- Covers the motor, pulley and circuit board in a sampler's moving head. Comes off upward for service.
- Datum: midway between the two lift tubes, at the arm's mid-height; x right, y back, z up.
- Head block: x ±28.6, y −16.6 to 45.6, z −23 to 20. Forward of y −9 it is only a 4.5 mm floor, left of x −3, and a spigot inside the arm. Board and plugs above it reach z 29.
- Arm: 20 × 40 mm, centred on x 14, leaving forward from y −9.
- M3 fixings: from the right into the block at y −1, z 14; from below through its 4.5 mm floor at x −23, y −12.8.
- A probe holder beside the arm comes back to y −31.5.
- Sample tubing, 1.6 mm, must slide freely through a guide behind the head at x 2, y 52, z 22 to 26.
- Weight matters, since the head is lifted. Splashes.
- 200 a year; no tooling budget.

This is a five-sided box with a collar, a boss and an eye, some facing sideways. A mould would need slides and there's no money for one. Folded sheet would take several pieces. Printing in PA12 makes it in one, light and tough at 2 mm of wall.

Outside it is 62 × 67 × 55 mm, which leaves 0.4 mm round the block and a ceiling at z 30, just above the plugs. The arm is already in place when the cover goes on, so its opening is a slot, open at the bottom, with 0.6 mm round the arm. A collar 8 mm deep surrounds it against splashes. It ends at y −27, 4.5 mm short of the holder.

The lower screw needs a thread in plastic, so a 10 mm high boss has a 4 mm hole for a metal insert. The side screw passes the wall into the block, with a pad behind to fill the gap. The eye's 5 mm hole flares at both mouths, so the tubing slides without catching. The left face has a shallow round mark.

The part in FreeCAD (millimetres):

```python
"""Head cover. Drops over the head; a collar surrounds the arm."""

import FreeCAD as App
import Part
from FreeCAD import Vector

UP = Vector(0, 0, 1)
DOWN = Vector(0, 0, -1)
LEFT = Vector(-1, 0, 0)
RIGHT = Vector(1, 0, 0)
CLEAR = {2: 2.2, 2.5: 2.7, 3: 3.4, 4: 4.5}
HEAD_W, HEAD_FRONT, HEAD_BACK, HEAD_BOTTOM, HEAD_TOP, HEAD_WALL, HEAD_R = 62, -19, 48, -23, 32, 2, 3
COLLAR, COLLAR_L, COLLAR_PLAY, MARK_AT, MARK_D = 5, 8, 0.6, (11, 15), 16
BLOCK_HALF = HEAD_W / 2 - HEAD_WALL - 0.4
BLOCK_FLOOR = -18.5
COVER_BOSS, COVER_SCREW = (-23, -12.8), (-1, 14)
TUBE_EYE, EYE_D, EYE_HOLE = (2, HEAD_BACK + 4, 22), 10, 5
ARM_X = 14
ARM_W = 20
ARM_H = 40
ARM_ROOT = -9
TOL = 0.01


def block(x0, x1, y0, y1, z0, z1):
    return Part.makeBox(x1 - x0, y1 - y0, z1 - z0, Vector(x0, y0, z0))


def fillet(shape, radius, pick):
    """Rounds the edges whose centre satisfies pick."""
    return shape.makeFillet(radius, [e for e in shape.Edges if pick(e.CenterOfMass)])


def pad(x0, x1, y0, y1, z0, z1, r):
    """A block with upright edges of radius r."""
    middle = (z0 + z1) / 2
    return fillet(block(x0, x1, y0, y1, z0, z1), r, lambda c: abs(c.z - middle) < TOL)


half, inner = HEAD_W / 2, HEAD_W / 2 - HEAD_WALL
c0, c1, play = ARM_X - ARM_W / 2 - COLLAR, ARM_X + ARM_W / 2 + COLLAR, 0.4

part = pad(-half, half, HEAD_FRONT, HEAD_BACK, HEAD_BOTTOM, HEAD_TOP, HEAD_R)
part = fillet(part, HEAD_WALL, lambda c: c.z > HEAD_TOP - TOL)

collar_front, collar_top = HEAD_FRONT - COLLAR_L, ARM_H / 2 + COLLAR
collar = block(c0, c1, collar_front, HEAD_FRONT + HEAD_WALL, HEAD_BOTTOM, collar_top)
collar = fillet(collar, 2, lambda c: c.z > collar_top - TOL and abs(c.x - ARM_X) > 1)
collar = fillet(collar, 1, lambda c: c.y < collar_front + TOL and c.z > HEAD_BOTTOM + TOL)
part = part.fuse(collar).removeSplitter()

part = part.cut(pad(-inner, inner, HEAD_FRONT + HEAD_WALL, HEAD_BACK - HEAD_WALL, HEAD_BOTTOM, HEAD_TOP - HEAD_WALL, 1))
part = part.fuse(block(c0, ARM_X, HEAD_FRONT, ARM_ROOT - play, HEAD_BOTTOM, HEAD_TOP - HEAD_WALL)).removeSplitter()
part = part.cut(block(c0 + COLLAR - COLLAR_PLAY, c1 - COLLAR + COLLAR_PLAY, collar_front, ARM_ROOT, HEAD_BOTTOM, ARM_H / 2 + COLLAR_PLAY))
part = part.cut(Part.makeCone(MARK_D / 2, MARK_D / 2 - 0.6, 0.6, Vector(-half, *MARK_AT), RIGHT))

# Boss with an insert, side screw, and a flared eye in which the sample tubing slides
boss_x, boss_y = COVER_BOSS[0] + 4, ARM_ROOT - play
boss = block(-inner - 1, boss_x, HEAD_FRONT + 1, boss_y, BLOCK_FLOOR, BLOCK_FLOOR + 10)
boss = fillet(boss, 1, lambda c: c.x > boss_x - TOL and c.y > boss_y - TOL)
part = part.fuse(boss).removeSplitter()
part = part.cut(Part.makeCylinder(4 / 2, 7, Vector(*COVER_BOSS, BLOCK_FLOOR), UP))

part = part.fuse(block(BLOCK_HALF, inner, COVER_SCREW[0] - 4, COVER_SCREW[0] + 4, COVER_SCREW[1] - 4, HEAD_TOP - HEAD_WALL)).removeSplitter()
part = part.cut(Part.makeCylinder(CLEAR[3] / 2, half - BLOCK_HALF, Vector(half, *COVER_SCREW), LEFT))

(x, y, z), r = TUBE_EYE, EYE_D / 2
eye = block(x - r, x + r, HEAD_BACK, y + r, z, z + 4)
eye = fillet(eye, r - 1, lambda c: c.y > y + r - TOL and abs(c.x - x) > 1)
part = part.fuse(eye).removeSplitter()
part = part.cut(Part.makeCylinder(EYE_HOLE / 2, 4, Vector(x, y, z), UP))
for mouth, inward in ((z, UP), (z + 4, DOWN)):
    part = part.cut(Part.makeCone(EYE_HOLE / 2 + 1, EYE_HOLE / 2, 1, Vector(x, y, mouth), inward))

result = part
Part.show(result)
```
